The brake of a shutter's clockwork has a rocking pallet that must be adjustable in depth and able to swing clear of its star wheel. This lever carries it.

Positions are radius and angle from the optical axis, anticlockwise from the front.

- Arbor, pressed in: 2.53 mm diameter, at 46 mm, 248.5°.
- Pallet stud, pressed in: 2 mm diameter, at 45.2 mm, 232.3°.
- Adjusting screw: M1.6, radial, through the case wall at 259°. Its tip is at 48 mm radius. A spring of about 24 N mm holds the lever against it.
- While the shutter is cocked, a lobe on a ring of 35.1 mm radius must lift the lever 6° anticlockwise, at about 225°.
- Clear the star wheel's 2.53 mm arbor at 38 mm, 232.3°.
- Height: 1.55 mm between plate and collar.
- 400 a year.

Three points must be joined to the arbor in one plane, so the lever is a flat piece with three tapered arms.

One runs 12.9 mm to the pallet stud. One runs 8.5 mm the other way to a round tail of 1.2 mm radius, which rests on the screw tip. Lifting moves the tail off the screw, so the setting is found again each time. The third goes on from the stud to a nose of 0.8 mm radius at 36.4 mm, 225°. The nose clears the plain ring by 0.5 mm and meets only the lobe. This arm passes the star's arbor with about 0.7 mm to spare.

The lever is laser cut from 1.5 mm 301 spring strip, which nearly fills the height and gives the pressed pins length to hold them square. Their holes are reamed to 2.5 and 1.98 mm, with at least 1.1 mm of metal round each.

The part in OpenSCAD (millimetres):

```openscad
// Pallet lever.

$fn = 96;

function at(r, angle) = r * [cos(angle), sin(angle)];

function bearing(p) = atan2(p.y, p.x);

// The angle between sides a and b of a triangle.
function corner(a, b, opposite) = acos((a * a + b * b - opposite * opposite) / (2 * a * b));

// The end of an arm; at angle 0 it points at the optical axis.
function reach(pivot, length, angle) = pivot + at(length, bearing(pivot) + 180 + angle);

CASE_R = 51;
PRESS_D = 1.98;
BORE_D = 2.5;
POST_R = 46;
SECTOR_MODULE = 0.4;
MODULE = 0.3;
SECTOR_Z = 84;
WHEEL_Z = 46;
PINION_Z = 11;
PALLET_OFF = 7.2;

// The arbor whose pinion meshes with the teeth on the previous arbor.
function next_arbor(previous, radius, tooth_module, teeth) =
    at(radius, bearing(previous) + corner(radius, norm(previous), tooth_module * (teeth + PINION_Z) / 2));

SECTOR = at(POST_R, 184);
PALLET_ARBOR = at(46, 248.5);
FIRST_WHEEL = next_arbor(SECTOR, 41.3, SECTOR_MODULE, SECTOR_Z);
SECOND_WHEEL = next_arbor(FIRST_WHEEL, 40.5, MODULE, WHEEL_Z);
STAR = next_arbor(SECOND_WHEEL, 38, MODULE, WHEEL_Z);
PALLET = reach(STAR, PALLET_OFF, 180);
NOSE = at(36.4, 225);  // the main ring lifts the pallet by this nose while it is cocked
NOSE_TIP = 0.8;
PALLET_BOSS_R = 2.1;
LIFTER_T = 1.5;
TIMING_SCREW = 259;  // the pallet lever banks on it, so that it sets the slow times from outside
TIMING_L = 3;

module disc(r, place) {
    translate(place) circle(r);
}

// A tapered arm with round ends.
module arm(a, ra, b, rb) {
    hull() {
        disc(ra, a);
        disc(rb, b);
    }
}

tail = at(CASE_R - TIMING_L - 1.2, TIMING_SCREW);

module lever() {
    linear_extrude(LIFTER_T)
        difference() {
            union() {
                arm(PALLET_ARBOR, 2.4, PALLET, PALLET_BOSS_R);
                arm(PALLET_ARBOR, 2.4, tail, 1.2);
                arm(PALLET, PALLET_BOSS_R, NOSE, NOSE_TIP);
            }
            disc(BORE_D / 2, PALLET_ARBOR);
            disc(PRESS_D / 2, PALLET);
        }
}

lever();
```
